At the end of an air piston's stroke, this part must close a lip seal in the cylinder's cap for the last 15 mm, and it also clamps the piston together. Take the piston's 11 mm hub face as zero: an M6 shaft end stands out 8.3 mm, and a rubber bumper round the hub, which needs holding down, rises to 0.3 mm. With the piston fully home, the cap offers a recess 24 mm wide to 2.8 mm, the seal's lip at 5.5 mm (made for a 10 mm rod, 9.4 mm when free), and a 12 mm bore whose full width ends at 27.3 mm; tightening torque is 1.5 N m and 6,000 are made a year.

One piece does both jobs: a nut at its root and a plunger at its tip.

The lip lies 5.5 mm out at the end of the stroke, so 15 mm of cushioning needs full diameter to 20.5 mm. A 1.5 mm taper down to 8.6 mm follows. This tip is smaller than the free lip and enters without catching it. Total length is 22 mm, clear of the bore's end.

The flange is a 14 mm hexagon, 2 mm thick. It takes the spanner, holds the bumper down and fits the cap's recess.

The thread is 10 mm deep in a 13 mm hole, so the shaft cannot bottom before the piston is clamped. Brass hexagon bar gives the flange its flats without milling, and turns to a smooth surface for the seal.

CAD program (FreeCAD, mm):

```python
"""Cushion plunger. The nut that clamps the piston; its round end shuts the cushion seal."""

import math

import FreeCAD as App
import Part
from FreeCAD import Vector

SMALL_EDGE = 0.3
SHAFT_THREAD_D = 6
SHAFT_PITCH = 1
PLUNGER_D, PLUNGER_L, PLUNGER_AF, PLUNGER_FLANGE_T = 10, 22, 14, 2  # it cushions the last 15 mm
PLUNGER_LEAD_L, PLUNGER_TIP_D = 1.5, 8.6
PLUNGER_THREAD_DEPTH, PLUNGER_HOLE_DEPTH = 10, 13

corner_r = PLUNGER_AF / 2 / math.cos(math.radians(30))
corners = [
    Vector(corner_r * math.cos(math.radians(60 * i)), corner_r * math.sin(math.radians(60 * i)), 0)
    for i in range(6)
]
flange = Part.Face(Part.makePolygon(corners + corners[:1])).extrude(Vector(0, 0, PLUNGER_FLANGE_T))

lead_z = PLUNGER_L - PLUNGER_LEAD_L
body = Part.makeCylinder(PLUNGER_D / 2, lead_z)
lead = Part.makeCone(PLUNGER_D / 2, PLUNGER_TIP_D / 2, PLUNGER_LEAD_L, Vector(0, 0, lead_z))
plunger = flange.multiFuse([body, lead]).removeSplitter()

thread = Part.makeCylinder(SHAFT_THREAD_D / 2, PLUNGER_THREAD_DEPTH)
countersink = Part.makeCone(SHAFT_THREAD_D / 2 + SMALL_EDGE, SHAFT_THREAD_D / 2, SMALL_EDGE)
hole = Part.makeCylinder((SHAFT_THREAD_D - SHAFT_PITCH) / 2, PLUNGER_HOLE_DEPTH)
plunger = plunger.cut(thread).cut(countersink).cut(hole)

result = plunger.removeSplitter()
Part.show(result)
```
